Under the knuckles, the palm of our haptic glove needs a soft panel of air cells. Please lay it out so that eight strips, side by side across the hand, can be raised one by one, each felt at three spots. Air is at 62 kPa, and a spot should rise at least 1.5 mm.

Take the panel's underside as datum, with its length across the hand. It is bonded flat on a smooth silicone backing. A 0.5 mm silicone film of 30 Shore A is bonded on top and does the swelling. There is room for 74 by 32 mm, and the stack must stay under 5 mm, as the hand closes over it. Eight tubes of 1 mm outside diameter arrive side by side at the little finger's end, and are tugged slightly with every grip. Leaks between strips can't be mended later. 200 a year.

Backing and film close the panel from both sides, so all but the tube sockets can be open recesses that a simple press mould forms in silicone; pins core the sockets. The panel is 69.4 by 27.4 mm and 3 mm thick, or 3.5 mm with its film.

On top are eight columns of three round cells, 7 mm wide and 0.8 mm deep, each column linked by a 1 mm slot. Cells of this width are estimated to rise 2 mm under the given film, to be tested. Lands of 1.2 mm part the cells, and a 2 mm rim seals the edge.

Below, eight grooves, 0.7 mm wide and 1.4 mm deep, run from the tubes to their columns. They pass 0.8 mm under the cells, and a square hole lifts the air into each column.

The tubes are bonded 5.5 mm deep in round sockets at 2.6 mm pitch, so a tug is taken along the tube and not by the thin rim.

The model, in CadQuery:

```python
"""Finger base panel. Each column of chambers has a tube of its own, bonded 5.5 deep in a round socket at the little finger's end, from where the tubes run straight up the glove's side. The rim is only a seal."""

import cadquery as cq

PALM_PANELS = {"Finger base": (8, 3, 7, [(74, 0)]), "Palm mound": (7, 4, 4, [(45, -5), (18, -9)])}
TACTOR_LAND = 1.2
PANEL = 3
POCKET = 0.8
PANEL_RIM = 2
PANEL_LEAD = 6.5
PALM_TUBE, PALM_SOCKET, PALM_SOCKET_Z, PALM_SOCKET_PITCH, PALM_GROOVE = 1, 5.5, 1.1, 2.6, (0.7, 1.4)


def slab(x0, x1, half, z0, z1, y=0):
    return cq.Workplane("XY").box(x1 - x0, 2 * half, z1 - z0, centered=(False, True, False)).translate((x0, y, z0))


def bores(places, d, x0, x1):
    """Round features along x, at (y, z)."""
    return cq.Workplane("YZ", origin=(x0, 0, 0)).pushPoints(places).circle(d / 2).extrude(x1 - x0)


def spaced(count, pitch):
    return [(k - (count - 1) / 2) * pitch for k in range(count)]


def panel_size(name):
    columns, rows, d, _ = PALM_PANELS[name]
    return PANEL_LEAD + (columns - 1) * (d + TACTOR_LAND) + d / 2 + PANEL_RIM, rows * (d + TACTOR_LAND) - TACTOR_LAND + 2 * PANEL_RIM


def panel_feeds(name):
    """For each column of chambers, the place where its air comes up."""
    columns, _, d, _ = PALM_PANELS[name]
    return [(PANEL_LEAD - panel_size(name)[0] / 2 + k * (d + TACTOR_LAND), y) for k, y in enumerate(spaced(columns, PALM_SOCKET_PITCH))]


def panel_sockets(name):
    end = -panel_size(name)[0] / 2
    return bores([(y, PALM_SOCKET_Z) for _, y in panel_feeds(name)], PALM_TUBE, end, end + PALM_SOCKET)


def panel_blank(name):
    """The panel with the grooves in its underside, which the backing closes."""
    wide, deep = PALM_GROOVE
    part = cq.Workplane("XY").box(*panel_size(name), PANEL, centered=(True, True, False)).edges("|Z").fillet(2)
    for x, y in panel_feeds(name):
        part = part.cut(slab(PALM_SOCKET - panel_size(name)[0] / 2, x + wide / 2, wide / 2, 0, deep, y))
    return part


name = "Finger base"

_, rows, d, _ = PALM_PANELS[name]
feeds = panel_feeds(name)
top = cq.Workplane("XY", origin=(0, 0, PANEL))
chambers = top.pushPoints([(x, y) for x, _ in feeds for y in spaced(rows, d + TACTOR_LAND)]).circle(d / 2).extrude(-POCKET)
links = top.pushPoints([(x, 0) for x, _ in feeds]).rect(1, (rows - 1) * (d + TACTOR_LAND)).extrude(-POCKET)
risers = cq.Workplane("XY").pushPoints(feeds).rect(PALM_GROOVE[0], PALM_GROOVE[0]).extrude(PANEL)

result = panel_blank(name).cut(panel_sockets(name)).cut(chambers).cut(links).cut(risers)
```
